When a robot's control fails, a moving lug strikes this piece, which must absorb 3.8 kJ once, within 35 mm of travel and at a nearly even force, and is then thrown away. Measured from its flat seat, which has one M8 thread in the middle, the free end lies at 54 mm and takes a pad plate with a spigot 37.08 mm across and 3 mm long; a 6 mm key can reach the screw through a hole in that plate. Robots in dusty halls use 1,200 of them a year.

A spring or rubber block would give the energy back, so I let a steel tube fold. The plate's spigot sets the bore at 37 mm, a press fit. An outside of 44 mm leaves a wall of 3.5 mm, with a section of π × 40.5 × 3.5 = 445 mm². At 215 MPa, the least for a bar this thick, it begins to yield near 96 kN. I estimate 126 kN while it folds, and over 32 mm that is 4.0 kJ. The margin is thin, so one cup from each lot of bar must be crushed as proof.

S235 folds without cracking and is cheap to throw away. The bar is normalised, to even out its strength. Both sides of the wall are turned in one chucking, since an uneven wall would buckle to one side.

The floor is 5 mm thick and has a clearance hole for the M8, whose head stays inside the cup. After a crash one screw frees the piece.

The model, in build123d:

```python
"""Long stop cup."""

from collections import namedtuple
from math import acos, radians, sin, tan
from build123d import *

LEAD = 0.8  # lead-in chamfer of pilots and seats
CLEARANCE = {3: 3.4, 4: 4.5, 5: 5.5, 6: 6.6, 8: 9, 10: 11, 12: 13.5, 16: 17.5, 20: 22}
DRILL_POINT = 140
X = Vector(1, 0, 0)
Y = Vector(0, 1, 0)


def facing(at, axis, across=None):
    return Plane(origin=at, z_dir=axis, x_dir=across or (Y if abs(Vector(axis).X) > 0.9 else X))


def on(plane, points, z=0):
    return [plane.from_local_coords((x, y, z)) for x, y in points]


Cup = namedtuple("Cup", "d length")
LONG_CUP = Cup(44, 54)
CUP_BORE = 37
CUP_FLOOR = 5


def rounded_edges(points):
    """The edges round corners (x, y) or (x, y, radius); the last leads back to the first corner."""
    spots, edges, ends = [Vector(*p[:2]) for p in points], [], []
    for k, corner in enumerate(spots):
        radius = points[k][2] if len(points[k]) > 2 else 0
        back, ahead = (spots[k - 1] - corner).normalized(), (spots[(k + 1) % len(spots)] - corner).normalized()
        if radius:
            half = acos(back.dot(ahead)) / 2
            ends.append((corner + back * (radius / tan(half)), corner + (back + ahead).normalized() * (radius / sin(half) - radius), corner + ahead * (radius / tan(half))))
        else:
            ends.append((corner,))
    for k, end in enumerate(ends):
        if len(end) == 3:
            edges.append(Edge.make_three_point_arc(*end))
        edges.append(Edge.make_line(end[-1], ends[(k + 1) % len(ends)][0]))
    return edges


def rounded(points):
    return Face(Wire(rounded_edges(points)))


def turned(profile, plane=Plane.XY):
    """A profile of corners (radius, height) or (radius, height, blend), revolved about the plane's z."""
    return Solid.revolve(plane * (Plane.XZ * rounded(profile)), 360, Axis(plane.origin, plane.z_dir))


class Holes(namedtuple("Holes", "name plane points d depth kind m thread pitch", defaults=("drill", 0, 0, 0))):
    """Holes down from the plane: drilled, flat-bottomed, reamed or tapped."""

    def solids(self):
        r = self.d / 2
        tip = 0 if self.kind == "flat" else r / tan(radians(DRILL_POINT / 2))
        mouth = [(r, -self.thread), (self.m / 2, -self.thread), (self.m / 2, 3)] if self.m else [(r, 3)]
        return [turned([(0, -self.depth - tip), (r, -self.depth), *mouth, (0, 3)], facing(p, self.plane.z_dir)) for p in on(self.plane, self.points)]


def through(name, plane, points, m, depth):
    return Holes(name, plane, points, CLEARANCE[m], depth + 1)


def flipped(plane, z=0):
    """The plane at height z, seen from its other side; its y is turned round."""
    return Plane(origin=plane.origin + plane.z_dir * z, x_dir=plane.x_dir, z_dir=-plane.z_dir)


def machine(features):
    """Takes the features off the part that is being built."""
    add([solid for feature in features for solid in feature.solids()], mode=Mode.SUBTRACT, clean=False)


Lathe = namedtuple("Lathe", "outside inside")


def lathe_body(piece):
    inside = piece.inside or [(0, piece.outside[0][1]), (0, piece.outside[-1][1])]
    return turned([*piece.outside, *reversed(inside)])


def underside(z):
    return flipped(Plane.XY, z)


def band(d, low, high, c=0.5):
    """A diameter with both edges chamfered; a negative chamfer suits a bore."""
    return [(d / 2 - c, low), (d / 2, low + abs(c)), (d / 2, high - abs(c)), (d / 2 - c, high)]


def recess_above(d, floor, mouth):
    return [(d / 2, floor), (d / 2, mouth - LEAD), (d / 2 + LEAD, mouth)]


CUP_HOLE = [through("screw hole", underside(0), [(0, 0)], 8, CUP_FLOOR)]


def cup_body(cup):
    return Lathe(band(cup.d, 0, cup.length), [(0, 0), (0, CUP_FLOOR), *recess_above(CUP_BORE, CUP_FLOOR, cup.length)])


cup = LONG_CUP
piece = cup_body(cup)
features = CUP_HOLE

with BuildPart() as part:
    add(lathe_body(piece))
    if features:
        machine(features)

result = part.part
```
